Design the turning output of a small robot joint, which must come off the next arm section with that section's screws only loosened. The face between the two is z = 0. The next section has a socket 75 mm wide and 4.5 mm deep, ten M3 hexagon screws with 6 mm washers on a 65 mm circle (every 30°, none at 0° and 180°), and an M2.5 locating screw that points inward at 0°, z = 2.2. On the joint's side, a bearing ring 50 mm across starts at z = 10, with a 26 mm centring bore and eight M4 threads on a 36 mm circle; the bearing's fixed outer ring begins at z = 10.5. A hub 26 mm across with an 11.94 mm sleeve rests at z = 4.5 and needs three M2.5 threads on a 19 mm circle. Stops bring 55 N m, and the drive up to 70; 4,500 a year.

To pass over loosened screws, the flange has ten keyholes: 7 mm holes for the 6 mm washers, each running through 10° into a 3.4 mm slot. A 2.6 mm notch in the edge takes the locating screw.

Beside an open slot a washer keeps only about 14 mm², so 2.2 kN of screw force presses with about 160 MPa. I choose 7075-T6 for that, turned, milled and anodised.

The disc is 74.94 mm across and 5 mm thick. Behind it the body narrows to 50 mm, which leaves a 5.5 mm gap before the fixed ring for the screw heads and a thin spanner. A 25.94 mm pilot, 2 mm high, centres the bearing ring.

The eight M4 heads sink into counterbores 4.5 mm deep, so the coupling face stays free. A central recess, 26.4 mm wide and 4.5 mm deep, and a 12 mm bore take the hub.

The model, in CadQuery:

```python
"""Wrist output flange."""

from math import cos, radians, sin
import cadquery as cq

PITCH = {2: 0.4, 2.5: 0.45, 3: 0.5, 4: 0.7, 5: 0.8, 6: 1, 8: 1.25}
CLEAR = {2: 2.4, 2.5: 2.9, 3: 3.4, 4: 4.5, 5: 5.5, 6: 6.6, 8: 9, 10: 11}
COUNTERBORE = {2.5: 5, 3: 6, 4: 7.5, 5: 9.5, 6: 11, 8: 14}
DRILL_POINT = 0.3  # in drill diameters
LEAD_IN = 0.5
PLAY = 0.06
COUPLING_ANGLES = [a for a in range(0, 360, 30) if a % 180]
KEYHOLE_TWIST = 10
LOCATING_M = 2.5
NOTCH_DEPTH = 3.5
HUB_SCREWS = 3
FLANGE_SCREWS = 8


class SmallKit:
    """Shaft end, brake, encoders, wire tube and board of the joint. The flange takes only the hub's sizes from here; hub_sunk is a depth from the coupling face"""
    hub_d, hub_t, sleeve_d, hub_pcd, hub_m, hub_screw_l, hub_sunk = 26, 2, 12, 19, 2.5, 6, 4.5


class Wrist:
    """Sizes of the joint. The flange is drawn from its coupling face, z = 0, with the joint on the +z side."""
    kit = SmallKit
    band_w = 8
    flange_d, flange_t, sunk, proud, locating_z = 75, 5, 4.5, 2, 2.2
    coupling_pcd, coupling_m, keyhole_d = 65, 3, 7
    inner_d, pilot_d, flange_pcd, flange_m = 50, 26, 36, 4


PILOT_H = 2


def z_nose(m): return m.sunk + m.band_w


def z_bearing(m): return z_nose(m) - m.proud


def z_inner(m): return z_bearing(m) - 0.5


def notch_length(m): return m.locating_z + 2


def polar(r, angle):
    return r * cos(radians(angle)), r * sin(radians(angle))


def circle_of(pcd, count, start=0):
    return [polar(pcd / 2, start + 360 * i / count) for i in range(count)]


def broken(corners):
    """An outline of (r, z) from corners (r, z) and chamfered corners (r, z, chamfer)."""
    points = []
    for before, (r, z, *size), after in zip([corners[-1], *corners], corners, [*corners[1:], corners[0]]):
        here = cq.Vector(r, z)
        points += [(here + (cq.Vector(*p[:2]) - here).normalized() * size[0]).toTuple()[:2] for p in (before, after)] if size else [(r, z)]
    return points


def round_piece(corners):
    """The half section of corners (r, z), revolved about the z axis."""
    return cq.Workplane("XZ").polyline(broken(corners)).close().revolve(360, (0, 0), (0, 1))


def tapped_hole(d, depth, point=DRILL_POINT):
    """A blind thread from z = 0 upward, with the tap drill's run-on and point."""
    core, bottom = (d - PITCH[d]) / 2, depth + 1.6 * PITCH[d]
    return round_piece([(0, 0), (d / 2, 0), (d / 2, depth), (core, depth), (core, bottom), (0, bottom + 2 * core * point)])


def keyhole(m):
    """The screw stands at the narrow end, at +x."""
    r, half_w = m.coupling_pcd / 2, CLEAR[m.coupling_m] / 2
    inner, outer = r - half_w, r + half_w
    slot = (
        cq.Workplane("XY")
        .moveTo(outer, 0)
        .threePointArc(polar(outer, KEYHOLE_TWIST / 2), polar(outer, KEYHOLE_TWIST))
        .lineTo(*polar(inner, KEYHOLE_TWIST))
        .threePointArc(polar(inner, KEYHOLE_TWIST / 2), (inner, 0))
        .threePointArc((r, -half_w), (outer, 0))
        .close()
        .extrude(m.flange_t)
    )
    head = cq.Workplane("XY").center(*polar(r, KEYHOLE_TWIST)).circle(m.keyhole_d / 2).extrude(m.flange_t)
    return slot.union(head)


def notch(m):
    """The locating screw enters the notch at +x."""
    return cq.Workplane("XY").center(m.flange_d / 2, 0).slot2D(2 * NOTCH_DEPTH, LOCATING_M + 0.1).extrude(notch_length(m))


def flange_screws(m): return circle_of(m.flange_pcd, FLANGE_SCREWS, 180 / FLANGE_SCREWS)


def hub_screws(k): return circle_of(k.hub_pcd, HUB_SCREWS)


def head_room(d): return d + 0.5


def flange_section(m):
    k, r, pilot, top = m.kit, (m.flange_d - PLAY) / 2, (m.pilot_d - PLAY) / 2, z_inner(m)
    return [(k.hub_d / 2 + 0.2, 0, 0.3), (r, 0, LEAD_IN), (r, m.flange_t), (m.inner_d / 2, m.flange_t), (m.inner_d / 2, top, 0.3), (pilot, top), (pilot, top + PILOT_H, LEAD_IN),
            (k.sleeve_d / 2, top + PILOT_H), (k.sleeve_d / 2, k.hub_sunk, 0.3), (k.hub_d / 2 + 0.2, k.hub_sunk)]


m = Wrist

k = m.kit
part = round_piece(flange_section(m))

one = keyhole(m)
for a in COUPLING_ANGLES:
    part = part.cut(one.rotate((0, 0, 0), (0, 0, 1), a))
part = part.cut(notch(m))

coupling_face = cq.Workplane(cq.Plane(origin=(0, 0, 0), xDir=(1, 0, 0), normal=(0, 0, -1)))
part = (
    part.copyWorkplane(coupling_face)
    .pushPoints(flange_screws(m))
    .cboreHole(CLEAR[m.flange_m], COUNTERBORE[m.flange_m], head_room(m.flange_m))
)

thread = tapped_hole(k.hub_m, k.hub_screw_l - k.hub_t + 1)
for x, y in hub_screws(k):
    part = part.cut(thread.translate((x, y, k.hub_sunk)))

result = part
```
